Three aluminium tubes slide in one another in a lifting column. Small pads guide them, 32 to a column, so 9600 a year.

1. Each pad sits on a tube wall at least 4.5 mm thick, in a 9 mm through hole whose centre is 19 mm from the tube's end. Nothing may stand out on the wall's far side.
2. The next tube's face slides past 4.0 mm from the wall. That is nominal: the tubes are used as extruded, and the gap varies by some tenths of a millimetre. Keep the play under 0.1 mm, but never bind.
3. Force on a pad: 0.9 kN with the arm held out, 3 kN in an emergency stop. Sliding speed 40 mm/s.
4. It must stay in place by itself while the tubes are put together; later the next tube keeps it there.
5. Greased once, for life. Dry halls with carton dust.

At 9600 a year a pad must come from a mould, and acetal slides well on anodised aluminium. A moulded thickness scatters by about as much as the play allowed, so the face is turned afterwards. The tubes vary by more still, so pads are turned in steps of 0.05 mm and chosen to suit the tubes they go between. The one drawn is 3.92 mm thick, which leaves 0.08 mm in the nominal gap.

The disc is 25 mm across. Less its bevel and pocket, 362 mm² bear, so 3 kN gives 8.3 MPa, low for acetal. The bevelled rim lets the next tube ride on without catching.

A peg on the back enters the hole. It is 4.0 mm long, so it ends 0.5 mm inside the thinnest wall. It is 0.08 mm oversize, and its tip is tapered to start easily. A hole drilled large can use up that grip, so the peg goes in with grease, which then holds the pad during assembly.

That half millimetre is for the mould's scatter. Of pegs made flush with the wall, one that comes out 0.1 mm long would stand out by 0.1 mm. With the column run down, the middle tube's upper pegs lie against the lower tube's pads, where there is only 0.08 mm of play, and it would catch. At 4.0 mm, a peg that comes out 0.1 mm long still ends 0.4 mm inside.

A pocket about 4.8 mm wide runs from the face into the peg. It stores grease, and it also cores out the thickest spot, which would otherwise sink in the mould.

The model, in CadQuery:

```python
"""Slide pad."""

import cadquery as cq

TUBE_WIDTHS = (163, 146, 129)
TUBE_WALL = 4.5
PAD_D, PEG_D = 25, 9
PEG_LENGTH = TUBE_WALL - 0.5  # a peg that is moulded long still ends inside the wall
PAD_PLAY = 0.08  # between a pad and the tube that slides on it
PAD = (TUBE_WIDTHS[0] - TUBE_WIDTHS[1]) / 2 - TUBE_WALL - PAD_PLAY  # pads are faced in steps of 0.05 and chosen to suit the tubes as extruded; all are drawn alike
PEG_GRIP = 0.08  # with grease it holds a pad only until the tubes are together


def slide_pad_profile():
    """The pocket in its face holds grease; the next tube keeps its peg in the hole."""
    peg = (PEG_D + PEG_GRIP) / 2
    return [
        (0, -PEG_LENGTH),
        (PEG_D / 2 - 0.3, -PEG_LENGTH),
        (peg, -2.8),
        (peg, 0),
        (PAD_D / 2, 0),
        (PAD_D / 2 - 0.05, PAD - 1),
        (PAD_D / 2 - 1.5, PAD),
        (2.4, PAD),
        (2.2, -2),
        (0, -2),
    ]


profile = slide_pad_profile()

result = cq.Workplane("XZ").polyline(profile).close().revolve(360, (0, 0), (0, 1))
```
